This shield carries a servo motor on its machine and holds the front bearing. Measure from the mounting face, rearwards.

- Machine: pilot 180 j6, 4 high; four 14 mm holes on 215 mm at 45°, with M12 heads behind them.
- Shaft seal: 72 × 7, front at 8.
- Ball bearing: 100 × 25, rear face at 42. It slides axially; a 99 × 87 wave washer, 2.5 high when loaded, presses on its front.
- Motor shell: face at 37, register bore 174, body 192 square with 32 mm corner reliefs. Four M8 screws arrive from behind at (−54, 86), seen from the machine with x to the right and y up, and each quarter turn, reaching 20 past the joint.
- Live winding head: front end at 19; radius 59 to 75 as far back as 30, widening to 78 at 41.
- Stator stack: front at 46. The rotor's end plate, 114 across, turns with its front at 44.
- M8 lifting eye on top, at 23; the motor weighs 42 kg.

The bearing brings 3,340 N radially; reaction torque is 150 N·m. Keep within 200 mm square. IP64; 5,000 a year.

The shape is a thick flange, a bearing hub and a hollow room for the winding head. Gravity die casting in A356 gives all three with sound metal at the seats, and the die suits 5,000 a year.

The flange is 13 mm thick. Within it a 5 mm floor carries the hub, stiffened by eight 4.5 mm ribs that end 4 mm short of the winding. The hub's wall is also 5 mm, because the winding starts only 9 mm outside the bearing. The corner lobes are cored to avoid heavy sections.

Pilot, seal seat, bearing seat and spigot are turned. The bearing bore is 100.02 mm, so the ring can slide, and its shoulder at 14.5 mm leaves the washer its 2.5 mm. The groove in the 8 mm spigot leaves 1.55 mm for an O-ring of 2 mm cord, a squeeze of 22 %.

The M8 threads are 23 mm deep to take 20 mm of screw. The lifting thread is blind, in a boss of its own, so it opens no way in for water.

CAD program (build123d, mm):

```python
"""Front shield.

The mounting face is Z = 0 and Z points to the machine, so places behind that face are negative.
Seen from the machine, X points right and Y up.
"""

from math import cos, radians, sin, tan
from types import SimpleNamespace as Sizes
from build123d import *

SQUARE = 192
HALF = SQUARE / 2
RELIEF, RELIEF_R, EDGE_R = 64, 8, 5  # the corner reliefs clear M12 mounting screws
FLANGE_T, FLANGE_CORNERS, FLANGE_BLEND = 13, 240, 12
PILOT_D, PILOT_H, BOLT_CIRCLE, BOLT_HOLE = 180, 4, 215, 14  # IEC 60072 FF215
RIM_D, DISH_D, DISH_Z = 171, 163, -2
NOSE_D, RECESS_D, RECESS_DEPTH = 89, 80, 8
FRONT_L = 37
FRONT_SCREW = (-54, 86)
LIFT_Z = -23
LIFT = Sizes(depth=13.5, boss=14, wall=18.5)  # blind M8 for a DIN 580 lifting eye
STOCK, DRAFT, CORE_DRAFT, WALL, RIB, FILLET = 1.1, 1, 2, 5, 4.5, 2
LEAD = 0.5
SPIGOT_PLAY = 0.08
SLIDING_FIT = 0.02
SPIGOT_L, SPIGOT_WALL, FRONT_SPIGOT_D = 8, 4, 174
GROOVE_W = 2.8
GROOVE_DEPTH = 1.55
GROOVE_AT = 3.6
LOBE_WALL, LOBE_DRAFT = 4, 1.8
PITCH = {3: 0.5, 4: 0.7, 5: 0.8, 8: 1.25, 10: 1.5}
TAP_DRILL = {3: 2.5, 4: 3.3, 5: 4.2, 8: 6.8, 10: 8.5}
THREAD_DEPTH = {3: 7.5, 4: 8, 5: 11, 8: 18, 10: 22}
TIE_THREAD = 23
SEAL_D = 72
FRONT_BEARING = Sizes(bore=45, d=100, w=25, z=-42)  # 6309, z at its rear face; 25000 h with 3340 N on the bearing at 3000 rpm
WAVE_H = 2.5
WAVE_SEAT = FRONT_BEARING.z + FRONT_BEARING.w + WAVE_H


def lean(depth, angle=CORE_DRAFT):
    return abs(depth) * tan(radians(angle))


def polar(r, angle):
    return r * cos(radians(angle)), r * sin(radians(angle))


def circle_of(diameter, count, start=0):
    return [polar(diameter / 2, start + 360 * k / count) for k in range(count)]


def pinwheel(x, y):
    return [(x, y), (-y, x), (-x, -y), (y, -x)]


def drill_depth(thread, short=None):
    """A thread whose depth is given is cut with a bottoming tap."""
    return short + 1.6 * PITCH[thread] if short else THREAD_DEPTH[thread] + 3 * PITCH[thread]


def outline(corners, plane=Plane.XY):
    """A polygon; a third number rounds that corner."""
    with BuildSketch(plane) as sketch:
        with BuildLine():
            Polyline(*[c[:2] for c in corners], close=True)
        make_face()
        for c in corners:
            if len(c) > 2:
                fillet(sketch.vertices().sort_by_distance((*c[:2], 0))[0], c[2])
    return sketch.sketch


def half_section(*corners):
    """(radius, z) corners, to be revolved about Z."""
    return outline(corners, Plane.XZ)


def body_section(z, relief=RELIEF, edge=EDGE_R):
    with BuildSketch(Plane.XY.offset(z)) as sketch:
        Rectangle(SQUARE, 2 * relief)
        Rectangle(2 * relief, SQUARE)
        fillet(sketch.vertices().filter_by(lambda v: max(abs(v.X), abs(v.Y)) < relief + 1), RELIEF_R)
        fillet(sketch.vertices().filter_by(lambda v: max(abs(v.X), abs(v.Y)) > HALF - 1), edge)
    return sketch.sketch


def discs(spots, d, z):
    with BuildSketch(Plane.XY.offset(z)) as sketch:
        with Locations(*spots):
            Circle(d / 2)
    return sketch.sketch


def lobe_cores(z, inner, x0, x1, turns=(0, 90, 180, 270)):
    """Cores that hollow the corner lobes from x0 to x1, outside the radius inner."""
    with BuildSketch() as core:
        with Locations(((x0 + x1) / 2, HALF - LOBE_WALL)):
            Rectangle(x1 - x0, HALF / 2, align=(Align.CENTER, Align.MAX))
        Circle(inner, mode=Mode.SUBTRACT)
        fillet(core.vertices(), FILLET)
    with BuildSketch(Plane.XY.offset(z)) as sketch:
        with Locations(*[Rot(Z=turn) for turn in turns]):
            add(core.sketch)
    return sketch.sketch


def tapped_hole(thread, short=None):
    """A blind thread with its drilled run-out, along -Z."""
    core, deep, drilled = TAP_DRILL[thread] / 2, short or THREAD_DEPTH[thread], drill_depth(thread, short)
    with BuildPart() as hole:
        revolve(half_section((0, 0), (thread / 2, 0), (thread / 2, -deep), (core, -deep), (core, -drilled), (0, -drilled - lean(core, 20))), Axis.Z)
    return hole.part


def cast_spigot(d, z, length):
    """A spigot as cast, with stock, draft and a root radius."""
    r, inside = d / 2 + STOCK + lean(length), z - length / 10
    return half_section((0, inside), (r + 1, inside), (r + 1, z), (r, z, 0.8), (r - lean(length), z + length), (0, z + length))


def spigot_waste(d, z, way, reach):
    """What is turned off round a spigot: joint face, O-ring groove, lead-in and end."""
    r, near, far = (d - SPIGOT_PLAY) / 2, GROOVE_AT - GROOVE_W / 2, GROOVE_AT + GROOVE_W / 2
    root, inside = d / 2 - GROOVE_DEPTH, d / 2 - SPIGOT_WALL - 1
    corners = [(reach, 0), (r, 0), (r, near), (root, near), (root, far), (r, far), (r, SPIGOT_L - LEAD), (r - LEAD, SPIGOT_L),
               (inside, SPIGOT_L), (inside, SPIGOT_L + 2), (reach, SPIGOT_L + 2)]
    return half_section(*[(a, z + way * b) for a, b in corners])


def ribs(count, start, *corners, skip=None):
    """Drafted radial ribs of that half section, whose first corner lies in the wall they stand on. None stands at the angle skip."""
    root = corners[0][1]
    height = max((z - root for _, z in corners), key=abs)
    inner, outer = min(r for r, _ in corners), max(r for r, _ in corners)
    with BuildPart() as star:
        with BuildSketch(Plane.XY.offset(root)):
            with Locations(*[Rot(Z=a) * Pos((inner + outer) / 2, 0) for a in (start + 360 * k / count for k in range(count)) if a != skip]):
                Rectangle(outer - inner + 6, RIB)
        extrude(amount=height, taper=CORE_DRAFT)
        revolve(half_section(*corners), Axis.Z, mode=Mode.INTERSECT)
    return star.part


def front_casting():
    back, floor = -FRONT_L - STOCK, DISH_Z - WALL
    end, hub_end = back - SPIGOT_L, FRONT_BEARING.z
    room, cores, hub = FRONT_SPIGOT_D / 2 - SPIGOT_WALL, FRONT_SPIGOT_D / 2 + 3, FRONT_BEARING.d / 2 + WALL
    seat, seal, recess = FRONT_BEARING.d / 2 - STOCK, SEAL_D / 2 - STOCK, RECESS_D / 2 - STOCK
    with BuildPart() as casting:
        with BuildSketch(Plane.XY.offset(STOCK)) as flange:
            Rectangle(SQUARE, SQUARE)
            Circle(FLANGE_CORNERS / 2, mode=Mode.INTERSECT)
            fillet(flange.vertices(), FLANGE_BLEND)
        extrude(amount=-FLANGE_T - STOCK, taper=DRAFT)
        extrude(body_section(STOCK), amount=back - STOCK, taper=DRAFT)
        revolve(cast_spigot(PILOT_D, STOCK, PILOT_H), Axis.Z)
        revolve(cast_spigot(FRONT_SPIGOT_D, back, -SPIGOT_L), Axis.Z)
        # dish inside the pilot
        revolve(half_section((0, STOCK), (NOSE_D / 2 - STOCK, STOCK), (NOSE_D / 2 - DISH_Z, DISH_Z, FILLET), (DISH_D / 2, DISH_Z, FILLET),
                             (RIM_D / 2, PILOT_H + STOCK), (0, PILOT_H + STOCK)), Axis.Z, mode=Mode.SUBTRACT)
        # ribbed room for the winding head, with the boss that closes the lifting thread
        revolve(half_section((0, end), (room, end), (room - lean(end - floor), floor, FILLET), (hub + lean(hub_end - floor), floor, FILLET),
                             (hub, hub_end), (0, hub_end)), Axis.Z, mode=Mode.SUBTRACT)
        add(ribs(8, 22.5, (hub - 2, floor + 1), (room + 1, floor + 1), (room + 1, floor - 8), (hub - 2, floor - 8)))
        with BuildSketch(Plane.XY.offset(floor + 1)):
            with Locations((0, HALF - LIFT.wall)):
                RectangleRounded(LIFT.boss, LIFT.wall - WALL, 2 * FILLET, align=(Align.CENTER, Align.MIN))
        extrude(amount=LIFT_Z - LIFT.boss / 2 - floor - 1, taper=CORE_DRAFT)
        # cored bores
        revolve(half_section((0, STOCK), (recess, STOCK), (recess - lean(RECESS_DEPTH, 3), STOCK - RECESS_DEPTH),
                             (seal - lean(WAVE_SEAT + RECESS_DEPTH, 3), STOCK - RECESS_DEPTH), (seal, WAVE_SEAT - STOCK),
                             (seat - lean(hub_end - WAVE_SEAT), WAVE_SEAT - STOCK), (seat, hub_end), (0, hub_end)), Axis.Z, mode=Mode.SUBTRACT)
        extrude(discs(circle_of(BOLT_CIRCLE, 4, 45), BOLT_HOLE - 2 * STOCK, -FLANGE_T), amount=FLANGE_T + STOCK, taper=CORE_DRAFT, mode=Mode.SUBTRACT)
        for span in ((26, RELIEF - LOBE_WALL), (FRONT_SCREW[0] + 8, -26)):
            extrude(lobe_cores(back, cores, *span), amount=-WALL - back, taper=LOBE_DRAFT, mode=Mode.SUBTRACT)
    return casting.part


def front_bore():
    """Seal seat and bearing seat."""
    seal, seat = SEAL_D / 2, (FRONT_BEARING.d + SLIDING_FIT) / 2
    return [(seal + LEAD, -RECESS_DEPTH), (seal, -RECESS_DEPTH - LEAD), (seal, WAVE_SEAT), (seat, WAVE_SEAT),
            (seat, FRONT_BEARING.z + 2 * LEAD), (seat + 2 * LEAD, FRONT_BEARING.z)]


pilot, recess, reach = PILOT_D / 2, RECESS_D / 2, FLANGE_CORNERS / 2 + 1
with BuildPart() as shield:
    add(front_casting())
    revolve(half_section((reach, 0), (pilot, 0), (pilot, PILOT_H - LEAD), (pilot - LEAD, PILOT_H), (DISH_D / 2, PILOT_H),
                         (DISH_D / 2, PILOT_H + 2), (reach, PILOT_H + 2)), Axis.Z, mode=Mode.SUBTRACT)
    revolve(half_section((0, 2), (NOSE_D / 2 + 1, 2), (NOSE_D / 2 + 1, 0), (recess + LEAD, 0), (recess, -LEAD), (recess, -RECESS_DEPTH),
                         *front_bore(), (0, FRONT_BEARING.z)), Axis.Z, mode=Mode.SUBTRACT)
    revolve(spigot_waste(FRONT_SPIGOT_D, -FRONT_L, -1, reach), Axis.Z, mode=Mode.SUBTRACT)
    extrude(discs(circle_of(BOLT_CIRCLE, 4, 45), BOLT_HOLE, 0), amount=-FLANGE_T, mode=Mode.SUBTRACT)
    with Locations(*[Pos(x, y, -FRONT_L) * Rot(X=180) for x, y in pinwheel(*FRONT_SCREW)]):
        add(tapped_hole(8, TIE_THREAD), mode=Mode.SUBTRACT)
    with Locations(Pos(0, HALF, LIFT_Z) * Rot(X=-90)):
        add(tapped_hole(8, LIFT.depth), mode=Mode.SUBTRACT)

result = shield.part
```
